Housing for one of two lamps on a patrol drone. It holds the LED and lens, carries off the heat and keeps stray light out of the camera between the lamps.

Datum: the lamp's axis, starting at the mounting face.
- Mount: 1.5 mm sheet, with three M2.5 screws from behind on radius 14, at 90, 210 and 330 degrees. The wires come through at (0, -12.5), in a 4 mm hole.
- LED: 2.1 W, on a six-sided metal plate 20 mm across flats and 1.6 mm thick, held by M2 screws at (±8, 0).
- Lens: 34.2 mm across and 14 mm high, standing on the LED's plate.
- The camera's axis is 52 mm to the side, and its lens front is 22.5 mm ahead of the mounting face.
- Still air at worst. 200 a year, as light as possible.

Heat and a round lens both point to aluminium, turned from bar. It is 6061-T6, anodised black, which also cuts reflections inside.

The bore is 34.4 mm, so the lens drops in with 0.1 mm all round for glue. The outside is 36 mm, which leaves a 0.8 mm wall and a can of about 17 g. The floor is 3 mm thick: it spreads heat from the LED's plate and gives the M2.5 and M2 screws at least six turns of thread. A 4 mm hole passes the wires.

The lens ends 18.6 mm from the mounting face. The can goes on to 42 mm, so its wall stands between the lit lens and the camera. The hood will trim the outer edge of the beam a little.

The back lies against the mounting sheet, so the outer wall's 47.5 cm² must give off the heat. In still air, at 10 W/m²K, 2.1 W warms it by some 44 K, and moving air lowers that.

The part in build123d (millimetres):

```python
"""Lamp can. Hood and heat sink of one lamp."""

import math
from build123d import *

LEAD_IN = 0.3
CAN_D, CAN_L, CAN_BORE, CAN_FLOOR, CAN_SCREW_R = 36, 42, 34.4, 3, 14
STAR_HOLE = 8
LAMP_WIRE_AT = (0, -12.5)
LAMP_WIRE_HOLE = 4


def polar(r, angle):
    return r * math.cos(math.radians(angle)), r * math.sin(math.radians(angle))


def nearest(sketch, *points):
    return [sketch.vertices().sort_by_distance((*p, 0))[0] for p in points]


def outline(corners):
    """A polygon through (x, y), or (x, y, radius) where the corner is rounded."""
    area = sum(a[0] * b[1] - b[0] * a[1] for a, b in zip(corners, corners[1:] + corners[:1]))
    with BuildSketch() as shape:
        Polygon(*[c[:2] for c in (corners if area > 0 else corners[::-1])], align=None)
        for x, y, radius in (c for c in corners if len(c) == 3):
            fillet(nearest(shape, (x, y)), radius)
    return shape.sketch


def half_section(points):
    """A profile of (radius, height) points, to revolve about z."""
    return Plane.XZ * outline(points)


CAN_SCREWS = [polar(CAN_SCREW_R, angle) for angle in (90, 210, 330)]
STAR_SCREWS = [(STAR_HOLE, 0), (-STAR_HOLE, 0)]

r, bore, c = CAN_D / 2, CAN_BORE / 2, LEAD_IN
with BuildPart() as can:
    revolve(half_section([(0, 0), (r - c, 0), (r, c), (r, CAN_L - c), (r - c, CAN_L), (bore + c, CAN_L), (bore, CAN_L - c), (bore, CAN_FLOOR), (0, CAN_FLOOR)]), Axis.Z)
    with Locations(*CAN_SCREWS):
        Hole(2.5 / 2)
    with Locations(*STAR_SCREWS):
        Hole(2 / 2)
    with Locations(LAMP_WIRE_AT):
        Hole(LAMP_WIRE_HOLE / 2)

result = can.part
```
